- Job: catch a three-wheeled driverless forklift when it leans sideways, before it can roll over. One pad sits under each nose corner.
- Seat: a flat steel underside 40 mm above the floor, with an M10 thread, 20 deep, on the pad's axis.
- Around it lies a 10 mm plate with an 84 mm round opening.
- The pad's axis is 308 mm from the line about which the truck tips. The lean must stop within 3°, so the gap to the floor is 16 mm at most. Floor joints need at least 10.
- Load: 9 kN, if it takes over all the weight on the drive wheel.
- It may touch while the truck rolls at 1.1 m/s on dry concrete, and must not gouge the floor.
- 200 a year.

The pad has to slide under load without marking concrete, so I turn it from acetal rod. It needs no finish.

It is 28 high, which leaves 40 − 28 = 12 mm to the floor. The truck then leans 12 / 308, or 2.2°, before it touches.

The diameter is 80, to fit the 84 opening. A 5 mm chamfer on the lower rim lets it ride over joints. With the screw's recess taken out, the floor face has π × (35² − 11²) = 3,470 mm², so 9 kN would press with only 2.6 MPa if the pad met the floor flat. But the truck leans by about 2° when it touches, so the face's outer edge lands first. Acetal yields at some 65 MPa, so the edge crushes until 9,000 / 65 = 138 mm² carry the load. That is a segment of the face 5.4 mm deep, and the edge sinks by 5.4 × tan 2.2° = 0.2 mm. The pad holds, but a full catch leaves a small flat on its rim.

One M10 screw holds it through an 11 mm hole. A 22 mm counterbore, 16 deep, leaves a 12 mm seat. With a 2 mm washer and a 10 mm head, the screw ends 4 mm inside the face. That is the wear allowance before steel reaches the floor.

The part in CadQuery (millimetres):

```python
"""Anti-tip pad, drawn upside down: z = 0 is the face against the steel seat, and +z points to the floor."""

import cadquery as cq

CLEAR = {3: 3.4, 4: 4.5, 5: 5.5, 6: 6.6, 8: 9, 10: 11, 12: 13.5, 16: 17.5}  # ISO 273 medium
PAD_D = 80
PAD_H = 28
PAD_SEAT = 12

PAD_PROFILE = [(CLEAR[10] / 2, 0), (PAD_D / 2, 0), (PAD_D / 2, PAD_H - 5), (PAD_D / 2 - 5, PAD_H), (11, PAD_H), (11, PAD_SEAT), (CLEAR[10] / 2, PAD_SEAT)]

result = cq.Workplane("XZ").polyline(PAD_PROFILE).close().revolve(360, (0, 0), (0, 1))
```
